- First gear on the servo motor that turns a robot about its base.
- All lengths run from the motor's mounting face, along the shaft, in mm.
- Shaft: 35 diameter from a shoulder at 8 to its end at 58; M12 thread in the end, used with a washer 44 across.
- Its key is 10 wide, stands 3 above the shaft and runs from 11 to 55.
- Driven gear: 87 teeth, module 2.5, 20°, toothed from 36 to 58, on an axis 145 away. Its teeth are thinned by 0.1.
- Motor and gear go in together through a 114.3 opening. Nothing may reach beyond 80.
- 30 N m continuous, 80 N m peak, up to 3,400 rpm, reversing all day in grease.
- One per robot, 1,000 a year.

The mate and the 145 mm centres leave 29 teeth. The tips measure 77.5 mm, so the gear passes the motor's opening.

It is a sleeve of 16MnCr5 that stands on the shaft's shoulder at 8 mm. A plain hub of 52 mm diameter carries the teeth out to where the driven gear lies. They run from 34 to 60 mm, 2 mm past their mate on each side, so small errors in height don't matter. The sleeve ends 2 mm beyond the shaft, and so the washer clamps the gear and not the shaft's end.

At 80 N m the key sees 80 / 0.0175 = 4.6 kN, or 35 MPa over 44 × 3 mm. Over the keyway 5 mm of hub remains. The tooth root sees about 2,200 / (22 × 2.5 × 0.355) = 113 MPa. Teeth are hobbed, then case hardened against wear, and thinned by 0.1 mm for backlash.

The part in CadQuery (millimetres):

```python
"""J1 pinion."""

import math
import cadquery as cq


def polar(radius, angle):
    return radius * math.cos(math.radians(angle)), radius * math.sin(math.radians(angle))


LEAD_IN = 0.5
PLAY = 0.05
PRESSURE_ANGLE = 20
BACKLASH = 0.1  # off each spur gear's teeth, which are not ground after hardening; it takes up the play of the pilots that set their centres
MOTOR_SHAFT = 35
KEY_WIDTH = 10
KEY_REACH = 20.8  # reach: from the axis to the roof of the hub's keyway
MOTOR_COLLAR = 8  # the shaft's shoulder, before the flange
module, count, start, end = 2.5, 29, 34, 60  # J1 pinion teeth


def involute(base, radius):
    angle = math.acos(min(base / radius, 1))
    return math.degrees(math.tan(angle) - angle)


pitch = module * count / 2
base, tip, root = pitch * math.cos(math.radians(PRESSURE_ANGLE)), pitch + module, pitch - 1.25 * module


def half_tooth(r):
    """Half the angle that an involute tooth takes up at this radius."""
    return 90 / count - math.degrees(BACKLASH / 2 / pitch) + involute(base, pitch) - involute(base, r)


def spur_gaps():
    """The space around involute teeth, the first on +x."""
    foot = max(base, root + 0.3 * module)
    flank = [(r, half_tooth(r)) for r in (foot, (foot + tip) / 2, tip)]
    heel = flank[0][1] + math.degrees(0.15 * module / root)
    step = 360 / count

    gaps = cq.Workplane("XY", origin=(0, 0, start)).circle(tip + 1).moveTo(*polar(root, -heel))
    for k in range(count):
        middle = k * step
        up = [polar(r, middle - a) for r, a in flank]
        down = [polar(r, middle + a) for r, a in reversed(flank)]
        gaps = (
            gaps.lineTo(*up[0])
            .threePointArc(up[1], up[2])
            .lineTo(*down[0])
            .threePointArc(down[1], down[2])
            .lineTo(*polar(root, middle + heel))
        )
        if k < count - 1:
            gaps = gaps.lineTo(*polar(root, middle + step - heel))
    return gaps.close().extrude(end - start)


bore = MOTOR_SHAFT / 2
sleeve = (MOTOR_SHAFT + 17) / 2
rim = tip - PLAY / 2

# A sleeve that stands on the shoulder of the motor's shaft; z = 0 is the motor's flange.
blank = (
    cq.Workplane("XZ")
    .polyline([
        (bore + LEAD_IN, MOTOR_COLLAR),
        (sleeve - LEAD_IN, MOTOR_COLLAR),
        (sleeve, MOTOR_COLLAR + LEAD_IN),
        (sleeve, start),
        (rim - LEAD_IN, start),
        (rim, start + LEAD_IN),
        (rim, end - LEAD_IN),
        (rim - LEAD_IN, end),
        (bore + LEAD_IN, end),
        (bore, end - LEAD_IN),
        (bore, MOTOR_COLLAR + LEAD_IN),
    ])
    .close()
    .revolve(360, (0, 0, 0), (0, 1, 0))
)

keyway = cq.Workplane("XY", origin=(0, 0, MOTOR_COLLAR)).box(
    KEY_REACH, KEY_WIDTH, end - MOTOR_COLLAR, centered=(False, True, False)
)

result = blank.cut(spur_gaps()).cut(keyway)
```
